Needed 1,000 times a year: the part that closes the back of a lamp arm's upper link and, by its screws, also holds the cover on the link's front. With x along the link from the elbow axis and y forward, the frame's back is flat at y = -9.5, 33 mm wide, from x = 2 to 140. The front cover's two posts, with pilots for 2.2 x 9.5 mm tapping screws, stand on the middle line and end at x = 67, y = -0.75 and at x = 116, y = 9.5, in gaps 8.2 mm wide. A cable sleeve, 7 mm thick and 4.1 mm to the +z side of the middle, enters the frame from behind between x = 33 and 52 and leaves between 123 and 143. The cables are already in place when the part goes on.

The screws have to reach posts that end far inside the frame, one of them 19 mm in front of its back. Longer screws would be awkward, so two hollow cups carry the heads in to the posts. Each has a 1.5 mm floor and ends 0.3 mm short of its post, so 7.7 mm of screw bites into the post. The cups are 7.8 mm across at the root, to pass the 8.2 mm gaps, and 5.2 mm inside for screw head and driver. Drawn tight, the screws clamp the frame between both covers, and the 0.3 mm is there for that. Cups that met the posts just as the strip meets the frame would have no gap left to draw up, and one moulded slightly long would leave the covers loose.

The rest is a 2 mm strip from x = 4 to 136, as wide as the frame, with its outer long edges rounded by 1.5 mm. Cables already laid cannot be threaded through holes, so both ends are forked by open slots, 8.2 mm wide, that pass over the sleeve. Cups and strip are one moulding in black PC-ABS, with 0.7° of draft on the cups outside and about 0.6° inside.

CAD program (CadQuery, mm):

```python
"""Upper back cover."""

import math
import cadquery as cq

TAPPING_CLEARANCE = 2.5
LINK_HALF = 16.5
COVER_DRAFT = 0.7
BACK_T = 2
BACK_EDGE = 1.5
POST_L = 9
CUP_D = 7.8
CUP_BORE = 5.2
CUP_FLOOR = 1.5
CUP_GAP = 0.3  # between cup and post, so that the screws clamp the frame
NOTCH_W = 8.2
WAY_Z = NOTCH_W / 2  # the cable sleeve's middle lies that far to the +z side of the link's middle
UPPER = dict(
    back=[(2, -9.5), (140, -9.5)],
    front=[(8, 9.5), (88, 7.8, 8), (112, 18.5, 8), (150, 18.5)],
    back_cover=(4, 136),
    posts=(67, 116), ways=[(33, 52), (123, 143)])


def slope(degrees):
    return math.tan(math.radians(degrees))


FAR_OFF = 40  # beyond any face of a link


def height(line, x):
    """y of a line of corners at x; its end stretches run on."""
    a, b = next(((a, b) for a, b in zip(line, line[1:]) if x <= b[0]), line[-2:])
    return a[1] + (b[1] - a[1]) * (x - a[0]) / (b[0] - a[0])


def post_end(link, x):
    return height(link["front"], x) - POST_L


def back_strip(link):
    """The back cover before its cups and slots."""
    start, end = link["back_cover"]
    return (
        cq.Workplane("XY", origin=(start, height(link["back"], start) - BACK_T, -LINK_HALF))
        .box(end - start, BACK_T, 2 * LINK_HALF, centered=False)
        .edges("|X and <Y")
        .fillet(BACK_EDGE)
    )


link = UPPER

cover = back_strip(link)
for x in link["posts"]:
    cup_end = post_end(link, x) - CUP_GAP
    deep = cup_end - height(link["back"], x) + BACK_T / 2
    narrowing = deep * slope(COVER_DRAFT)
    forward = cq.Vector(0, 1, 0)
    cup = cq.Solid.makeCone(
        CUP_D / 2, CUP_D / 2 - narrowing, deep, cq.Vector(x, cup_end - deep, 0), forward)
    bore = cq.Solid.makeCone(
        CUP_BORE / 2, CUP_BORE / 2 - narrowing, deep + BACK_T,
        cq.Vector(x, cup_end - CUP_FLOOR - deep - BACK_T, 0), forward)
    screw_hole = cq.Workplane("XZ", origin=(x, cup_end, 0)).circle(TAPPING_CLEARANCE / 2).extrude(CUP_FLOOR)
    cover = cover.union(cq.Workplane(obj=cup)).cut(screw_hole).cut(cq.Workplane(obj=bore))

for tip, root in zip(link["back_cover"], (link["ways"][0][1], link["ways"][1][0])):
    way = (
        cq.Workplane("XZ", origin=(tip, 0, 0))
        .center(0, WAY_Z)
        .slot2D(2 * abs(root - tip) + 4, NOTCH_W)
        .extrude(FAR_OFF)
    )
    cover = cover.cut(way)

result = cover
```
